Coolant at 80 bar passes from a spindle's drawbar into an HSK-A63 tool holder through this tube. The drawbar's seal slides over a 12 mm outside diameter, as in DIN 69895, and needs the tube to reach 36.6 mm behind the datum, a flat sealing face in the holder. A nut holds the tube: its bore is 12.2 mm, and its pocket is 15 mm wide from the datum to a shoulder 3.6 mm behind. An 11 x 2 mm O-ring, squeezed to 1.6 mm, seals against the datum face. The tube must be able to align itself with the drawbar, and a 4 mm hex key has to pass through it. Production is 2,000 a year.

The drawbar's seal slides over the tube at every tool change, in coolant, so the tube is 420 stainless: turned, hardened, and ground where the seal runs.

A flange 14.8 mm wide and 2 mm thick rests on the nut's shoulder and leaves the O-ring its 1.6 mm. Both flange and tube have 0.2 mm of play in the nut, and the soft ring lets the tube find its own line. A 10 mm spigot, 1.3 mm long, stands inside the ring and stops 0.3 mm short of the sealing face.

Coolant presses the flange onto the shoulder with 8 × π/4 × (15² − 12²) = 509 N, so pressure doesn't lift it. The bore is 8 mm, which passes the key and leaves a 2 mm wall. A slim cone, 2 mm long, leads the rear end into the drawbar's seal.

CAD program (FreeCAD, mm):

```python
"""Coolant tube. z = 0 is the flange's front face, 1.6 mm behind the datum; the rear end points to -z."""

import FreeCAD as App
import Part
from FreeCAD import Vector

CHAMFER = 0.6
TUBE_D, TUBE_BORE, TUBE_L, TUBE_LEAD, TUBE_FLANGE_D, TUBE_FLANGE_T = 12, 8, 35, 2, 14.8, 2
SPIGOT_D = 10
SPIGOT_L = 1.3
TUBE = [(TUBE_D / 2 - CHAMFER, -TUBE_L), (TUBE_D / 2, TUBE_LEAD - TUBE_L), (TUBE_D / 2, -TUBE_FLANGE_T),
        (TUBE_FLANGE_D / 2, -TUBE_FLANGE_T), (TUBE_FLANGE_D / 2, 0), (SPIGOT_D / 2, 0), (SPIGOT_D / 2, SPIGOT_L)]
outline = TUBE
bore = TUBE_BORE

points = [(bore / 2, outline[0][1]), *outline, (bore / 2, outline[-1][1])]
profile = Part.makePolygon([Vector(r, 0, z) for r, z in points + points[:1]])
part = Part.Face(profile).revolve(Vector(0, 0, 0), Vector(0, 0, 1), 360)

result = part
Part.show(result)
```
